Please design the stop that keeps a belt roller on its pin, on the outside of a duct crawler.

The pin is plain stainless steel, 4.99 mm across, with no thread or groove. Let z = 0 be 0.2 mm beyond the end of the roller; the pin ends at z = 8.5. The roller's bearing lies flush with the roller's end. Its inner ring, 6.9 mm outside, stands still, while the outer ring and the roller turn at up to 175 rpm and mustn't be touched.

The pin carries the belt's load. The stop sees only light side pushes, and knocks from duct walls. Between the wheels 22 mm of width is free, 11 mm each way from the pin's axis.

Mechanics take it off with a hand tool to change the bearings, in dust and damp. Yearly need: 120.

A plain pin leaves friction as the way to hold on, so this is a ring with a set screw. It is turned from brass, which cuts easily, doesn't rust and takes a clean thread.

The body is 15 mm across and 8 long, with a 5 mm bore. That leaves a 5 mm wall, so an M3 x 5 set screw has its full length in thread and nothing stands out to catch. It also stays well inside the 22 mm between the wheels. The screw sits halfway along the body, in a single radial hole.

Toward the roller a nose 6.8 mm across stands 0.5 mm forward. It can touch only the bearing's still inner ring, while the wide body stays clear of the parts that turn.

The outer end comes flush with the pin's at z = 8.5. Both rims are chamfered by 0.3 mm against knocks and for the fingers.

The part in OpenSCAD (millimetres):

```openscad
// Collar.

$fn = 96;

BREAK = 0.3;
PIN_NOSE_D = 6.8;
COLLAR_D = 15;
COLLAR_L = 8;
COLLAR_NOSE = 0.5;

COLLAR_BORE = 5;
COLLAR_SET_D = 3;
COLLAR_SET_Z = COLLAR_NOSE + COLLAR_L / 2;

module collar() {
    top = COLLAR_NOSE + COLLAR_L;
    difference() {
        rotate_extrude()
            polygon([
                [COLLAR_BORE / 2, 0],
                [PIN_NOSE_D / 2, 0],
                [PIN_NOSE_D / 2, COLLAR_NOSE],
                [COLLAR_D / 2 - BREAK, COLLAR_NOSE],
                [COLLAR_D / 2, COLLAR_NOSE + BREAK],
                [COLLAR_D / 2, top - BREAK],
                [COLLAR_D / 2 - BREAK, top],
                [COLLAR_BORE / 2, top]
            ]);
        // set screw hole, through one wall
        translate([0, 0, COLLAR_SET_Z])
            rotate([0, 90, 0])
                cylinder(d = COLLAR_SET_D, h = COLLAR_D);
    }
}

collar();
```
